- Sits between a rotor bearing and its preload spring in a joint drive, and limits how far the rotor can shift.
- Datum: the outer face of the 15 × 24 × 5 ball bearing. Its inner ring reaches 18.0 in diameter and turns at up to 3,000 rpm; its outer ring stands still.
- Wave washer, 17.8 × 21.8, pressing with 85 N at a working height near 1.2. It seats in a recess whose floor is 1.96 above the datum.
- Round that recess, from 22.2 to 24 in diameter, the motor cap has a land 0.96 above the datum.
- The rotor needs some axial float before it lands on the cap, but no more than 0.3.
- Clean and dry.
- Needed: 600 a year.

On its own the washer would touch the spinning inner ring, since its 17.8 bore is smaller than that ring's 18.0. A flat ring between them cures this. Its 18.8 bore clears the inner ring by 0.4 all round, so the 85 N goes into the outer ring only.

The outside is 23.8, which slips into the 24 bore. It reaches 0.8 past the recess's edge, and that rim is what lands on the cap when a thrust beats the spring.

Thickness sets the float: 0.76 sheet under a land at 0.96 leaves 0.2, inside the 0.3 allowed. It also leaves the washer its 1.2 of height. As 0.76 is a sheet thickness, nothing has to be ground; the ring is laser cut from stainless 304 and stays flat, with no bends.

The part in CadQuery (millimetres):

```python
"""Thrust ring."""

import cadquery as cq

THRUST_RING = (18.8, 23.8, 0.76)


def make_ring(bore, outside, width):
    return cq.Workplane("XY").circle(outside / 2).circle(bore / 2).extrude(width)


result = make_ring(*THRUST_RING)
```
